- Carries the push of a solenoid's armature to a valve spool.
- Datum: the spool's end face at centre, 5 mm in diameter. Distances run outward along the axis.
- The pole piece has a 6 mm bore from 9.5 mm to its pole face at 25.4 mm. Oil must flow along this bore as the armature moves.
- The armature has a 3.5 mm socket, 6 mm deep. A 0.1 mm thick shim with a 4 mm hole lies on its face and has to be held there.
- The shim must meet the pole face when the spool has moved 2.6 mm.
- Magnetic flux should cross the gap between armature and pole, not pass through this part.
- Load: at most 210 N of push, if the spool sticks.
- Mineral oil at up to 160 bar all round; 40,000 a year.

The length to the shoulder sets the valve's stroke: 25.4 mm to the pole face plus 2.6 mm of travel makes 28 mm. The shim lies behind that shoulder, so its thickness doesn't change the stroke.

The pin is 304 stainless steel. A plain steel one would bridge the working gap and lead flux past it. It is turned from bright 5 mm bar, so the long diameter needs no cutting.

In the 6 mm bore it leaves π/4 × (6² - 5²) = 8.6 mm² for oil. The shoulder bears on the shim between 4 and 5 mm diameter, so 210 N gives 210 / 7.1 = 30 MPa there.

A 3.53 mm spigot, ground to size, presses into the 3.5 mm socket. It is 5 mm long and stops 1.1 mm short of the socket's floor, so the shoulder always seats first and clamps the shim. The shoulder, not the press fit, takes the push. Both ends have 0.4 mm chamfers, which lead the spigot in.

The part in CadQuery (millimetres):

```python
"""Push pin."""

import cadquery as cq

EDGE = 0.4  # chamfer of turned edges
PUSH_D = 5
PUSH_L = 28
PUSH_SPIGOT_D, PUSH_SPIGOT_L = 3.53, 5

result = (
    cq.Workplane("XY")
    .circle(PUSH_D / 2)
    .extrude(PUSH_L)
    .faces(">Z")
    .workplane()
    .circle(PUSH_SPIGOT_D / 2)
    .extrude(PUSH_SPIGOT_L)
    .faces("<Z or >Z")
    .edges()
    .chamfer(EDGE)
)
```
